Design the housing that carries a robot's front half shaft through the hull wall. Each robot has two, so we need 100 a year.

Datum is the flat pad outside the hull; outward is positive. The hull has a 39 mm bore, 9 mm long, with its mouth opened to 43 mm for 1.15 mm to hold an O-ring, 39 x 1.5. Four M4 threads lie on a 50 mm circle.

The shaft runs in two 6804 bearings (20 x 32 x 7). It has a 24 mm collar inboard of -23, against which the inner bearing sits, and goes into the housing from that end. Outside the bearings a 24 mm sleeve turns with it and runs in a 24 x 30 x 4 lip seal. The wheel around it leaves a cavity 42 mm in diameter as far as +28.

A flipper can push the shaft sideways with 180 N at +89, and landings add shocks. Water and mud stay outside.

The load hangs far outside the hull, so the distance between the bearings decides. I use the cavity in the wheel: the carrier's nose reaches +27, and the bearings stand 38 mm apart. The outer one then takes 180 N x 108.5 / 38 = 514 N. Side by side, 7 mm apart, it would take about 2 kN.

All of it is round, so it is turned from 6061 bar in two chuckings, then drilled and anodised. One 32 mm bore takes both bearings, which keeps them in line. It ends at a shoulder at +22. The seal sits beyond it in a 30 mm bore, and a ring in a groove at the inner end holds the bearings in, with spacers 31 mm long between their inner rings and between their outer rings.

The groove is that of a DIN 472 circlip, but the circlip itself doesn't fit: its lugs are up to 5.4 mm deep and leave 33.7 - 2 x 5.4 = 22.9 mm, and the shaft's collar is 24 mm. So I use a spiral retaining ring for the same 32 mm bore and groove, which has no lugs. It may be no more than 4.35 mm deep, and so leaves at least 33.7 - 2 x 4.35 = 25 mm free, 0.5 mm all round the collar.

The outside is 39 mm, which leaves a 3.5 mm wall and 1.5 mm of air to the wheel. A flange, 60 mm across and 5 mm thick, takes the four screws and closes the O-ring's groove.

CAD program (FreeCAD, mm):

```python
"""Front carrier."""

import math
import FreeCAD as App
import Part
from FreeCAD import Vector

CLEAR = {2: 2.4, 2.5: 2.9, 3: 3.4, 4: 4.5, 5: 5.5, 6: 6.6, 8: 9}
BEARINGS = {  # bore, outside, width, outside of the inner ring
    "608": (8, 22, 7, 12.5), "708": (8, 22, 7, 12.5), "6802": (15, 24, 5, 17.9), "6804": (20, 32, 7, 23.8), "6805": (25, 37, 7, 28.8),
    "7901": (12, 24, 6, 15.8), "roller 25": (25, 41, 8, 32.4), "roller 50": (50, 66, 8, 57.4)}
LEAD_IN = 0.5
PAD_Y = 110
SEAL_OD = 30
CARRIER_D = 39
FRONT_BEARING, FRONT_SPACER, FRONT_FLANGE, FRONT_FLANGE_PCD = 87, 31, 60, 50
Z = Vector(0, 0, 1)


def polar(radius, degrees):
    return radius * math.cos(math.radians(degrees)), radius * math.sin(math.radians(degrees))


def ring_of(diameter, count, start=0):
    return [polar(diameter / 2, start + 360 * k / count) for k in range(count)]


def level(z, points):
    return [Vector(x, y, z) for x, y in points]


FRONT_OUTER = FRONT_BEARING + BEARINGS["6804"][2] + FRONT_SPACER
FRONT_LIP = FRONT_OUTER + BEARINGS["6804"][2]
FRONT_CARRIER_SCREWS = level(PAD_Y + 5, ring_of(FRONT_FLANGE_PCD, 4, 45))


def drilled(shape, places, d, depth):
    return shape.cut([Part.makeCylinder(d / 2, depth, place - Z * depth) for place in places])


def turned(*points):
    """Revolves a half section of (diameter, z) corners."""
    corners = [Vector(d / 2, 0, z) for d, z in points]
    face = Part.Face(Part.makePolygon(corners + corners[:1]))
    return face.revolve(Vector(0, 0, 0), Z, 360)


def make_front_carrier():
    """Its nose reaches into the wheel, so that the two bearings stand 38 apart. z runs outward from the middle of the hull; the pad is at z = 110."""
    start, face, end = FRONT_BEARING - 3, PAD_Y + 5, FRONT_LIP + 5
    carrier = turned(
        (33, start), (CARRIER_D - 1, start), (CARRIER_D - 0.05, start + LEAD_IN), (CARRIER_D - 0.05, PAD_Y), (FRONT_FLANGE, PAD_Y), (FRONT_FLANGE, face),
        (CARRIER_D, face), (CARRIER_D, end - LEAD_IN), (CARRIER_D - 1, end), (SEAL_OD + 1, end), (SEAL_OD, end - LEAD_IN), (SEAL_OD, FRONT_LIP),
        (32, FRONT_LIP), (32, FRONT_BEARING),  # 6804 seats, H7
        (33.7, FRONT_BEARING), (33.7, FRONT_BEARING - 1.3), (32, FRONT_BEARING - 1.3), (32, start + LEAD_IN))  # DIN 472 groove, for a spiral ring: a circlip's lugs would foul the shaft
    return drilled(carrier, FRONT_CARRIER_SCREWS, CLEAR[4], 5)


result = make_front_carrier()
Part.show(result)
```
